Users set the force of a tie tool by turning this piece with finger and thumb, often with oily gloves. It drives a steel shaft of 5.9 mm diameter that stands 15 mm out of the housing's rear wall and has a flat 6 mm long, 1.7 mm from the axis and centred 6.5 mm from the wall. The shaft turns against a spring force of up to 170 N on an M6 thread, about 0.2 N·m with friction, and is held lengthwise inside the housing. The piece must not rub on the wall and has to survive drops; 3,000 a year.

At 23 mm diameter, 0.2 N·m takes about 17 N at the rim, which is easy for two fingers. Thirty-six grooves along the outside give hold with oil on it. The ribbed part narrows to 21.5 mm over 19 mm, so it draws from the mould.

I mould it in PA6-GF30, which is tough enough for drops. A solid knob would sink and cool slowly. It is therefore cored from the open side, leaving a rim, a 10 mm hub and three spokes.

One spoke is 5.6 mm wide and carries a radial M4 hole for a set screw that bears on the shaft's flat. The hole lies 6.1 mm from the open end, so it meets the middle of the flat when the knob stands 0.4 mm off the wall. The bore is drilled out to 6.0 mm and 15 mm deep, to fit the shaft more closely than a tapered core would.

The model, in CadQuery:

```python
"""Knob. Z runs outward from its open end, which stands KNOB_GAP off the housing's wall.

SHANK_END and KNOB_SCREW_AT are places on the shaft, counted from the wall and negative outward.
"""

import math

import cadquery as cq

DRILL_POINT = 0.6
SHANK_END = -15
KNOB_D, KNOB_TOP_D, KNOB_RIBBED, KNOB_CAP_D, KNOB_LENGTH, KNOB_RIBS, KNOB_GAP = 23, 21.5, 19, 18.5, 22.5, 36, 0.4
KNOB_BORE = 6
KNOB_SCREW_AT = -6.5


def drilled(d, depth):
    return (
        cq.Workplane("XZ")
        .polyline([(0, 0), (d / 2, 0), (d / 2, depth), (0, depth + DRILL_POINT * d / 2)])
        .close()
        .revolve(360, (0, 0, 0), (0, 1, 0))
    )


def ribbed_wire(z, d, groove):
    """A circle with round grooves centred on its rim."""
    r = d / 2
    pitch = 2 * math.pi / KNOB_RIBS
    half = 2 * math.asin(groove / (2 * r))  # half the angle a groove takes

    def at(radius, angle):
        return radius * math.cos(angle), radius * math.sin(angle)

    wire = cq.Workplane("XY", origin=(0, 0, z)).moveTo(*at(r, -pitch / 2 + half))
    for i in range(KNOB_RIBS):
        a = (i + 0.5) * pitch
        wire = wire.threePointArc(at(r, a - pitch / 2), at(r, a - half))
        wire = wire.threePointArc(at(r - groove, a), at(r, a + half))
    return wire.close().val()


def knob_skin():
    ribbed = cq.Solid.makeLoft(
        [ribbed_wire(0, KNOB_D, 0.5), ribbed_wire(KNOB_RIBBED, KNOB_TOP_D, 0.7)], True
    )
    section = (
        cq.Sketch()
        .polygon([
            (0, KNOB_RIBBED),
            (KNOB_CAP_D / 2 + 0.2, KNOB_RIBBED),
            (KNOB_CAP_D / 2, KNOB_LENGTH - 0.5),
            (0, KNOB_LENGTH),
            (0, KNOB_RIBBED),
        ])
        .vertices(">>Y[1]")
        .fillet(1.3)
        .reset()
    )
    cap = cq.Workplane("XZ").placeSketch(section).revolve(360, (0, 0, 0), (0, 1, 0))
    return cq.Workplane(obj=ribbed).union(cap)


def knob_room():
    """Cored bore, and three pockets between spokes"""
    section = (
        cq.Sketch()
        .circle(8.8)
        .circle(5, mode="s")
        .parray(6, 210, 120, 2)
        .rect(8, 1.4, mode="s")
        .reset()
        .push([(0, 6)])
        .rect(5.6, 8, mode="s")
        .reset()
        .circle(KNOB_BORE / 2 - 0.2)
        .clean()
    )
    return cq.Workplane("XY").placeSketch(section).extrude(KNOB_RIBBED, taper=1)


screw = (
    cq.Workplane("XZ", origin=(0, 0, -KNOB_SCREW_AT - KNOB_GAP))
    .circle(2)
    .extrude(-KNOB_D)  # M4
)

result = (
    knob_skin()
    .cut(knob_room())
    .cut(drilled(KNOB_BORE, -SHANK_END))
    .cut(screw)
)
```
